Two of a toy quadcopter's four rotors turn clockwise seen from above. This is their propeller: 200,000 a year, plus spares. Datum: rotor axis, z from the floor; mm.

- Lift 0.26 N in a hover at about 5,600 rpm for no more than 2.8 mN·m; up to 7,000 rpm.
- The nearest rotor axis is 127 away, with blades at the same height. Keep at least 10 between the blade circles.
- It sits on a spigot from a shoulder at z 35.4 to z 43.6, where it is 3.6 in diameter with one flat 1.45 from the axis; it widens downward by 0.8° a side. The propeller is held by a 1.4 × 5 pan-head screw from above.
- A motor cage reaches z 34.6 out to 16 from the axis. The motor's leads loop over it, up to about z 36.2.
- For packing, all blades lie parallel, with the axes of the nearest neighbours 22 apart across the blades and 15.5 along them.
- It will strike walls and furniture.
- Top no higher than z 55.

Large and slow is the cheap way to lift, so I take the diameter nearly as far as the neighbours allow: 115 mm, which leaves 12 mm between the circles.

There are two blades, so that they can lie parallel for packing. The chord is greatest at a radius of 17 mm, 18 mm seen from above, and no edge lies more than about 11 mm from the blade's axis. Two such edges abreast would touch at 22 mm, but the axes are also 15.5 mm apart along the blades. At the tightest place an edge at 10.9 mm faces one at 8.4 mm, which leaves about 2.7 mm. The chord tapers to 8.9 mm at a radius of 55 mm. The pitch falls from about 25° to 7° over the same stretch, because the outer blade moves faster through the same stream of air. The lift and torque still need a test.

Moulded polypropylene bends on a strike where a stiffer plastic would snap. The blades are about 1 mm thick. The socket is 0.1 mm wider than the spigot, and its flat takes the torque. The screw's head sits in a recess on a 1.1 mm floor.

CAD program (CadQuery, mm):

```python
"""Propeller CW."""

import math
import cadquery as cq

DRAFT = 0.8  # degrees
PLAY = 0.2  # running and slip fits in plastic, on the diameter
LEAD_IN = 0.3
SMALL_CLEAR = 1.6
SMALL_RECESS = 3.1
HUB_SHOULDER_Z = 35.4
SPIGOT_TOP = 43.6
SPIGOTS = {-1: (3.6, 1.45, 1), 1: (4, 1.4, 2)}  # for each hand: diameter, axis to flat, flats. Neither takes the other hand's propeller
PROP_HUB_D, PROP_TOP, PROP_SEAT_Z = 6.2, 48, 44.7
PROP_CAP_L, PROP_CAP_Z = 11, 45.9  # the oval boss on top of the hub
BLADE = [(1.5, 1.8, 46.6, -1.8, 44.4, 1.7), (6, 3.5, 46.9, -4.3, 42.9, 1.3), (12, 6, 47.1, -8.7, 39.9, 1.1), (17, 7.1, 47.1, -10.9, 38.6, 1.05),
         (22, 7.1, 47, -10.6, 39.1, 1.05), (33, 6.4, 46.7, -8.3, 41.5, 0.95), (44, 5.6, 46.4, -6.1, 43.6, 0.9),
         (55, 4.5, 46.1, -4.4, 45, 0.85), (56.8, 3.5, 46, -3.7, 45.1, 0.85), (57.5, 2.4, 45.9, -2.7, 45.2, 0.85)]
BLADE_STRETCHES = [BLADE[:5], BLADE[4:8], BLADE[7:]]  # root, span and tip
CAMBER = 0.05


def lean(height):
    """What a drafted face moves in over that height."""
    return abs(height) * math.tan(math.radians(DRAFT))


def post(d, root, tip):
    """A drafted round post, or the room of a core pin, of diameter d at its tip."""
    return cq.Solid.makeCone(d / 2 + lean(tip - root), d / 2, abs(tip - root), cq.Vector(0, 0, root), cq.Vector(0, 0, tip - root))


def spigot(hand, clearance, root, tip):
    """The flatted spigot that drives the propeller."""
    d, flat, flats = SPIGOTS[hand]
    face = flat + clearance / 2 + lean(tip - root)
    back = -face if flats == 2 else -d
    block = (
        cq.Workplane("XY", origin=(0, 0, root))
        .center(0, (back + face) / 2)
        .rect(2 * d, face - back)
        .extrude(tip - root, taper=DRAFT)
    )
    return cq.Workplane(obj=post(d + clearance, root, tip)).intersect(block)


def camber_line(row, u):
    """A point on a blade section's mean line; u runs from -1 at the trailing edge to 1 at the leading edge."""
    _, lead_y, lead_z, trail_y, trail_z, _ = row
    t = (u + 1) / 2
    return trail_y + t * (lead_y - trail_y), trail_z + t * (lead_z - trail_z) + CAMBER * (lead_y - trail_y) * (1 - u * u)


def blade_section(row, hand):
    radius, lead_y, lead_z, trail_y, trail_z, thickness = row
    depth = thickness * math.hypot(1, (lead_z - trail_z) / (lead_y - trail_y))
    points = []
    for k in range(16):
        u, v = math.sin(k * math.pi / 8), math.cos(k * math.pi / 8)
        y, z = camber_line(row, u)
        points.append(cq.Vector(radius, hand * y, z + depth / 2 * math.copysign(round(abs(v), 9) ** 0.6, v)))
    return cq.Wire.assembleEdges([cq.Edge.makeSpline(points, periodic=True, parameters=list(range(17)))])


def blade(hand):
    """One blade along +x."""
    root, span, tip = [cq.Solid.makeLoft([blade_section(row, hand) for row in rows]) for rows in BLADE_STRETCHES]
    return cq.Workplane(obj=root).union(span).union(tip)


hand = -1

propeller = (
    cq.Workplane("XY", origin=(0, 0, SPIGOT_TOP))
    .ellipse(PROP_CAP_L / 2, PROP_HUB_D / 2 + 0.1)
    .extrude(PROP_TOP - SPIGOT_TOP)
    .faces(">Z")
    .edges()
    .chamfer(LEAD_IN)
)

under = [camber_line(BLADE[1], -0.9), (1.5, PROP_CAP_Z), (PROP_HUB_D, PROP_CAP_Z), (PROP_HUB_D, HUB_SHOULDER_Z), (-PROP_HUB_D, HUB_SHOULDER_Z)]
for side, x in ((hand, 0), (-hand, -PROP_CAP_L)):  # over each trailing edge the boss runs down into the blade
    propeller = propeller.cut(
        cq.Workplane("YZ", origin=(x, 0, 0))
        .polyline([(side * y, z) for y, z in under])
        .close()
        .extrude(PROP_CAP_L)
    )

propeller = propeller.union(post(PROP_HUB_D - 2 * lean(PROP_CAP_Z - HUB_SHOULDER_Z), PROP_CAP_Z, HUB_SHOULDER_Z))

one_blade = blade(hand)
propeller = propeller.union(one_blade).union(one_blade.rotate((0, 0, 0), (0, 0, 1), 180))

propeller = (
    propeller
    .cut(spigot(hand, PLAY / 2, HUB_SHOULDER_Z, SPIGOT_TOP))
    .cut(post(SMALL_RECESS + 0.3, PROP_TOP, PROP_SEAT_Z))
    .cut(cq.Workplane("XY", origin=(0, 0, SPIGOT_TOP)).circle(SMALL_CLEAR / 2).extrude(PROP_SEAT_Z - SPIGOT_TOP))
)

result = propeller
```
